The control electronics of a warehouse trolley sit on one level above its safety scanner. Design what carries them.

Datum: the middle between the posts; x toward the tail, y to the right, in mm.

- Posts: four, with M5 threads in their tops, at (−44, ±125) and (44, ±62).
- Navigation controller: 74 × 140, 0.6 kg, centre (0, 95); four M4 screws at ±44, ±55 from there, each in the middle of an ear 14 mm square.
- Circuit board: 100 × 130, centre (0, −95), on six pressed-in M3 standoffs that need 4.2 mm holes, at x ±45 and y 0, ±60 from there.
- Plug block: 24 × 132, centre (72, 0); two M4 screws at y ±72. A hand pushes on it with up to 100 N.
- The scanner's top is 2 mm below the post tops.
- 300 a year, indoors.

With only 2 mm below the post tops, folded rims, nuts and long screw ends are out. A flat plate with threads of its own is what remains: 4 mm 6061-T6, which gives an M4 screw one diameter of thread and lets the standoffs press in.

The main field is 112 × 340 mm. That is 5 mm more than the controller's mounting ears on either side, and 5 mm past its end. The plug block lies further toward the tail, so a tongue 160 mm wide stands out 28 mm there, instead of a wider plate all along.

The block's centre is 28 mm beyond the nearer posts. A 100 N push bends the tongue with 2.8 N·m: 2,800 / (160 × 4² / 6) = 7 MPa.

One laser-cut blank holds every hole: 5.5 mm at the posts, 4.2 mm for the standoffs, and the M4 threads, tapped afterwards. Corners are rounded to 6 mm for the hands that reach in.

CAD program (CadQuery, mm):

```python
"""Controller shelf. Its tongue carries the plug block."""

import cadquery as cq

SIDES = (-1, 1)


def four(x, y, centre=0):
    """The corners of a rectangle."""
    return [(centre + i * x, j * y) for i in SIDES for j in SIDES]


CLEAR = {3: 3.4, 4: 4.5, 5: 5.5, 6: 6.6, 8: 9, 16: 17.5}
BEAM_R = 6
SHELF_X = -352
SHELF_SIZE = (112, 340, 4)
SHELF_POSTS = [(x, s * y) for x, y in ((-44, 125), (44, 62)) for s in SIDES]
PLUG_BLOCK_X = -280
PLUG_BLOCK_SIZE = (24, 132, 15)
PLUG_BLOCK_EARS = [(0, -72), (0, 72)]
SHELF_TONGUE = (56, 160)
CONTROLLER_Y = 95
CONTROLLER_EARS = four(44, 55)
BOARD_Y = -95
BOARD_HOLES = four(45, 60) + [(-45, 0), (45, 0)]
STANDOFF_HOLE = 4.2


def moved(points, dx=0, dy=0):
    return [(x + dx, y + dy) for x, y in points]


SHELF_TAPS = moved(CONTROLLER_EARS, 0, CONTROLLER_Y) + moved(PLUG_BLOCK_EARS, PLUG_BLOCK_X - SHELF_X)

tongue_end = PLUG_BLOCK_X + PLUG_BLOCK_SIZE[0] / 2 - SHELF_X
tongue = (
    cq.Workplane("XY", origin=(tongue_end - SHELF_TONGUE[0] / 2, 0, 0))
    .box(*SHELF_TONGUE, SHELF_SIZE[2], centered=(True, True, False))
    .edges("|Z")
    .fillet(BEAM_R)
)

piece = (
    cq.Workplane("XY")
    .box(*SHELF_SIZE, centered=(True, True, False))
    .edges("|Z")
    .fillet(BEAM_R)
    .union(tongue)
)
for d, at in ((CLEAR[5], SHELF_POSTS), (4, SHELF_TAPS), (STANDOFF_HOLE, moved(BOARD_HOLES, 0, BOARD_Y))):
    piece = piece.faces(">Z").workplane(origin=(0, 0, 0)).pushPoints(at).hole(d)

result = piece
```
